Sacks carried on a fork gripper need a guide along each side. Heights are from the forks' carrying surface, lengths from the guide's middle.

- Sacks: 50 kg, 300 to 700 mm long, 90 to 180 high. Sideways jerks of 5 m/s² put 250 N on one guide.
- Two lugs, 8 mm thick and 92 high, join its back at 176 to 184 mm each way, centred at height 74. Two ribs, 15 mm thick and 96 high, join its front at 155 to 170 mm, at the same height.
- At the widest setting, the forks' bends curve up behind it: inside radius 45 mm, centred at height 45 and 31 mm in front of the guide's back.
- It rubs on sacks: no rust, no paint, no sharp corners.
- 400 a year.

The guide is a flat 304 plate, laser-cut and polished, with lugs and ribs welded on. No bend is needed, because the load is small: 250 N midway between lugs 360 mm apart gives 22.5 N·m, or 47 MPa in a section 116 mm high and 5 mm thick.

Its lower edge stays 16 mm above the carrying surface. Lower down it would meet the forks' bends at the widest setting; here 3 mm is left. From there it rises to 132 mm, which covers lugs and ribs and most of a full sack's side.

At 444 mm long it reaches 38 mm beyond each lug. The corners of one long edge are rounded to 30 mm, those of the other to 3 mm. All round the plate the edges are rounded to 1 mm, front and back, before the lugs and ribs are welded on: left square, they could tear a sack. The long edges have no notches: nothing needs them, and each would add two square corners.

The model, in build123d:

```python
"""Side plate. The origin is its middle, at height 74; its front lies on z = 0, its back on z = 5."""

from build123d import *

SIDE_T = 5
SIDE_PLATE = (444, 116)
SIDE_R = 30
SIDE_EDGE = 1  # all round, front and back: sacks rub on it

with BuildPart() as plate:
    with BuildSketch() as outline:
        Rectangle(*SIDE_PLATE)
        fillet(outline.vertices().group_by(Axis.Y)[-1], SIDE_R)
        fillet(outline.vertices().group_by(Axis.Y)[0], 3)
    extrude(amount=SIDE_T)
    fillet(plate.edges().group_by(Axis.Z)[0] + plate.edges().group_by(Axis.Z)[-1], SIDE_EDGE)

result = plate.part
```
